Five swivel castors carry a laboratory freezer that weighs 647 kg when loaded, and this part, 7,500 a year, receives the bolts of one castor from inside the floor, where poured foam later covers it for good. The four M8 bolts come from below at ±40 mm along and ±30 mm across from the castor's centre, and reach at least 8 mm above the surface on which the part lies; that surface is flat for 84 mm across, between upstands at the four corner castors. At the two front corners a hinge bar stands across the part with its rear face 50 mm ahead of the castor's centre and must be joined to it; on uneven ground one castor may take 3.2 kN, acting up to 38 mm off centre in any direction as the wheel swivels.

Once the foam is in, nobody can hold a nut, so the plate itself carries the threads. It is laser-cut from 8 mm mild steel S235 and tapped M8 in four places. The bolts fill the full 8 mm, which is 8 / 1.25 = 6.4 turns of thread. The holes run right through, because the bolts reach the plate's top or beyond, and they are still empty when the foam is poured, which would fill open threads. Adhesive tape therefore closes all four on top, once the zinc-plated plate lies in its place and before the foam is poured; the bolts later pierce it or press it up into the foam, which gives way. S235 also welds readily, which the hinge bar needs, and zinc protects the plate until it is foamed in. The two front plates are zinc-plated only after their hinge bars are welded on, because welding over zinc gives off harmful fumes and makes the seam porous.

The plate is 80 mm wide, so it lies flat within the 84 mm available. Its half-width of 40 mm also keeps the wheel's force, up to 38 mm off centre, inside the plate's outline, so the force presses on the plate and does not tip it over its edge.

The length of 100 mm brings the front edge exactly to the hinge bar, ready for welding. It also leaves 10 mm from each thread's centre to the nearest edges. The plate is symmetrical, so it cannot be laid in the wrong way round, and one part serves all five castors.

The part in FreeCAD (millimetres):

```python
"""Castor backing."""

import FreeCAD as App
import Part
from FreeCAD import Vector

CASTOR_HOLES = (80, 60)
PAD_L = 100
PAD_W = 80
PAD_T = 8


def about(middle, size):
    return middle - size / 2, middle + size / 2


def corners(xs, ys):
    return [(xs[0], ys[0]), (xs[1], ys[0]), (xs[1], ys[1]), (xs[0], ys[1])]


def at(places, z):
    return [Vector(x, y, z) for x, y in places]


def pattern(size):
    return corners(about(0, size[0]), about(0, size[1]))


length = PAD_L
width = PAD_W
t = PAD_T
d = 8
places = pattern(CASTOR_HOLES)

pad = Part.makeBox(length, width, t, Vector(-length / 2, -width / 2, 0))
holes = [Part.makeCylinder(d / 2, t + 2, p) for p in at(places, -1)]  # tapped M8, taped over on top before foaming

result = pad.cut(holes)
Part.show(result)
```
